A vehicle's traction battery lies in a cage of square tube. This part closes one side of it against rain and mud, and comes off when the battery is drawn out.

- Datum: the rear post's axis and the posts' feet. Two 40 mm posts stand at x = 0 and 645 and are 381 mm high, with M6 threads at heights 55.5, 190.5 and 325.5.
- Three cross members, 40 mm wide, pass out over the posts at x = 0, 322.5 and 645, from height 381 to 421. The deck's underside is at 421. The gaps between the members must be closed too.
- Two cable bundles pass at x = 60 and 515, height 318, in grommets for a 60 mm hole in 1.5 mm sheet. An antenna lead passes at x = 385, height 401, in a 12 mm grommet.
- End covers lie against the posts' end faces, at x = -20 and 665.
- A box wall stands 8 mm outside the posts' faces.
- It carries no load but its own weight. 80 a year.

Nothing loads this cover, and the grommets ask for 1.5 mm sheet, so it is a flat DC01 blank, laser-cut and powder coated. With 8 mm to the box wall, a flat sheet also leaves room for screw heads and grommet rims, which a folded tray would take up.

The sheet is 675 x 418 mm. It runs from 2 mm above the posts' feet to 1 mm below the deck, and stays inside both end covers. Stopping at the posts' tops would leave 40 mm open under the deck. So the sheet goes on up between the cross members, with a 42 mm slot round the middle one and a notch at each top corner: 1 mm of play, which mastic seals.

Six 6.6 mm holes take the M6 screws into the posts. The outline is broken by 0.3 mm, since hands lift the cover off; the round holes stay as cut, under their grommets and screw heads. Both sides of the cage have the same pattern, so one blank serves both.

The part in FreeCAD (millimetres):

```python
"""Side cover. Reaches up to the deck between the cross members. The covers' edges, and the bundles in their grommets, are sealed with mastic.
Drawn flat, y up, from the vehicle's zero: the rear post's axis is x = -300, and the posts' feet are y = 372."""

import FreeCAD as App
import Part
from FreeCAD import Vector

CLEAR = {3: 3.4, 4: 4.5, 5: 5.5, 6: 6.6, 8: 9, 10: 11, 12: 12.5, 14: 15}  # clearance holes
EDGE_BREAK = 0.3  # on the cut edges of sheet and tube that a hand meets
DECK_Z = 795
DECK_T = 2
DECK_GROMMET = (-240, 490)
FRAME_Z = DECK_Z - DECK_T
MEMBER = 40
UNDER_Z = FRAME_Z - MEMBER
CAGE_X = (-300, 345)
BELLY_Z = 372
CAGE_MID = sum(CAGE_X) / 2
CROSS_X = [-660, CAGE_X[0], CAGE_MID, CAGE_X[1], 680]
COVER_SCREW_Z = [440, 575, 710]
SIDE_COVER_T = 1.5
GROMMET_HOLE = 60
CROSSING_X = (DECK_GROMMET[0], 215)
CROSSING_Z = 690
SIDE_GROMMETS = [(x, CROSSING_Z) for x in CROSSING_X]
ANTENNA_AT = [(-800, 10), (970, 10), (85, -405), (85, 405)]
LEAD_HOLE = 12


def panel(u, v, radius=0):
    """A rectangle from u[0] to u[1] and from v[0] to v[1]."""
    plate = Part.makeBox(u[1] - u[0], v[1] - v[0], SIDE_COVER_T, Vector(u[0], v[0], 0))
    if radius:
        corners = [e for e in plate.Edges if abs(e.CenterOfMass.z - SIDE_COVER_T / 2) < 1e-6]
        plate = plate.makeFillet(radius, corners)
    return plate


def circles(centres, d):
    return [Part.makeCylinder(d / 2, SIDE_COVER_T, Vector(x, y, 0)) for x, y in centres]


def cut_edges(sheet):
    """Where the two sides of a flat sheet meet its outline; the holes stay sharp, for clinch nuts and screw heads."""
    return [e for e in sheet.Edges
            if len(e.Vertexes) == 2 and abs(e.CenterOfMass.z - SIDE_COVER_T / 2) > SIDE_COVER_T / 4]


COVER_Z = (BELLY_Z + 2, UNDER_Z - 1)
COVER_HOLES_Z = [z - COVER_SCREW_Z[1] + (BELLY_Z + UNDER_Z) / 2 for z in COVER_SCREW_Z]
LEAD_GROMMET = (ANTENNA_AT[2][0], UNDER_Z + MEMBER / 2)

slot = MEMBER / 2 + 1
cover = panel((CAGE_X[0] - 12, CAGE_X[1] + 18), (COVER_Z[0], FRAME_Z - 1), 3)
cuts = [panel((x - slot, x + slot), (COVER_Z[1], FRAME_Z)) for x in CROSS_X[1:4]]
cuts += circles([(x, z) for x in CAGE_X for z in COVER_HOLES_Z], CLEAR[6])
cuts += circles(SIDE_GROMMETS, GROMMET_HOLE)
cuts += circles([LEAD_GROMMET], LEAD_HOLE)
cover = cover.cut(cuts).removeSplitter()

result = cover.makeChamfer(EDGE_BREAK, cut_edges(cover))
Part.show(result)
```
